Each foot of a welding robot is held down by an M16 bolt that enters a steel box tube from above. The tube wall is too thin to hold a thread, so this part gives the bolt its hold.

Requirements, measured from the tube's top face on the bolt's axis:

- The tube's top wall is 4 mm thick with an 18 mm hole. Inside, the tube is 82 mm wide and 42 mm high.
- The bolt reaches 27 mm down.
- A floor-anchor plate lies on the tube's bottom, its top 34 mm down, beginning 7 mm along from the bolt's axis.
- The part goes in through the open end of the tube, which is of mild steel, and stays there for good.
- The pull to design for on one bolt is 3.5 kN, coming and going as the robot swings.
- 1,600 a year.

A nut welded under the 4 mm wall would leave that wall to bend with every swing. I span the tube instead, so that both side walls take the pull. The part is a piece of flat bar 80 mm long across the tube, with 1 mm free at each side for sliding in and welding. S235 welds to the tube without preparation.

The bar is 40 mm wide and 20 thick. As a beam it sees 3.5 kN × 80 / 4 = 70 N m. At the thread 24 mm of width is left, so the modulus is 24 × 20² / 6 = 1,600 mm³ and the stress about 44 MPa, which suits a load that comes and goes. The 20 mm also gives the M16 thread 1.25 diameters. The thread runs right through, and the bolt ends 3 mm below the bar. Sawing and one tapped hole are all the work.

The part in build123d (millimetres):

```python
"""Foot pad. Origin: on the bolt's axis at the bar's top face, 4 mm below the tube's top face; z points up and y across the tube."""

import math
from collections import namedtuple
from build123d import *

LEAD_IN = 0.5
PITCH = {2.5: 0.45, 3: 0.5, 4: 0.7, 5: 0.8, 6: 1, 8: 1.25, 10: 1.5, 12: 1.75, 16: 2}
TAP_DRILL = {2.5: 2.05, 3: 2.5, 4: 3.3, 5: 4.2, 6: 5, 8: 6.8, 10: 8.5, 12: 10.2, 16: 14}
FOOT_PAD = (40, 80, 20)  # a tapped bar under each foot bolt, welded in across the tube so that both side walls take the pull


def outline(circles, inset=0.0, least=0.5):
    """The face inside a band laid anticlockwise round these circles, moved in by inset; its corners keep the radius least."""
    circles = [(Vector(u, v), r - inset, r > 0) for u, v, r in circles]
    normals = []
    for (a, ra, _), (b, rb, _) in zip(circles, circles[1:] + circles[:1]):
        along, lean = (b - a).normalized(), (ra - rb) / (b - a).length
        normals.append(along * lean + Vector(along.Y, -along.X) * math.sqrt(1 - lean ** 2))
    arcs = []
    for (c, r, convex), n0, n1 in zip(circles, normals[-1:] + normals[:-1], normals):
        turn = math.degrees(math.atan2(n0.cross(n1).Z, n0.dot(n1))) % (360 if convex else -360)
        if (r < least) if convex else (r > -least):
            kept = least if convex else -least
            c, r = c + (n0 + n1) * ((r - kept) / (1 + n0.dot(n1))), kept
        arcs.append((c + n0 * r, c + n0.rotate(Axis.Z, turn / 2) * r, c + n1 * r))
    edges = [e for arc, after in zip(arcs, arcs[1:] + arcs[:1]) for e in (Edge.make_three_point_arc(*arc), Edge.make_line(arc[2], after[0]))]
    return Face(Wire(edges))


def block(x0, x1, y0, y1, z0, z1):
    return Solid.make_box(x1 - x0, y1 - y0, z1 - z0, Plane((x0, y0, z0)))


Cut = namedtuple("Cut", "kind places size depth above cored pitch flat", defaults=(0, False))


def tapped(places, m, engaged, above=0, pitch=None):
    return Cut("tap", places, m, engaged + 2 * (pitch or PITCH[m]), above, 0, pitch or PITCH[m])


def tap_drill(cut):
    return TAP_DRILL[cut.size] if cut.pitch == PITCH[cut.size] else cut.size - cut.pitch


def point(d):
    """How far the point of a 118 degree drill reaches."""
    return d / 2 / math.tan(math.radians(59))


def hollow(cut):
    """What one feature takes away, about its own place."""
    d, top = cut.size, cut.above + 0.2
    if isinstance(d, list):
        return Solid.extrude(outline(d), (0, 0, top))
    if cut.kind == "tap":
        core, floor = tap_drill(cut), -cut.depth - 2 * cut.pitch
        side = [(d / 2, top), (d / 2, -cut.depth), (core / 2, -cut.depth), (core / 2, floor), (0, floor - point(core))]
    elif cut.kind == "ream":
        side = [(d / 2, top), (d / 2, -cut.depth), (d / 2 - 0.1, -cut.depth), (d / 2 - 0.1, -cut.depth - 1), (0, -cut.depth - 1 - point(d - 0.2) * (not cut.flat))]
    elif cut.kind == "seat":
        side = [(d / 2 + LEAD_IN + top, top), (d / 2, -LEAD_IN), (d / 2, -cut.depth), (0, -cut.depth)]
    else:
        side = [(d / 2, top), (d / 2, -cut.depth), (0, -cut.depth - point(d) * (cut.kind == "drill"))]
    return Solid.revolve(Face(Wire.make_polygon([(r, 0, z) for r, z in [(0, top), *side]])), 360, Axis.Z)


def machine(cuts):
    """Takes these features off the part that is being built."""
    for cut in cuts:
        shape = hollow(cut)
        add([shape.moved(p) for p in cut.places], mode=Mode.SUBTRACT, clean=False)


def finished(casting, cuts):
    with BuildPart() as piece:
        add(casting, clean=False)
        machine(cuts)
    return piece.part


def foot_pad_cuts():
    return [tapped([Location()], 16, FOOT_PAD[2])]


wide, long, thick = FOOT_PAD

result = finished(block(-wide / 2, wide / 2, -long / 2, long / 2, -thick, 0), foot_pad_cuts())
```
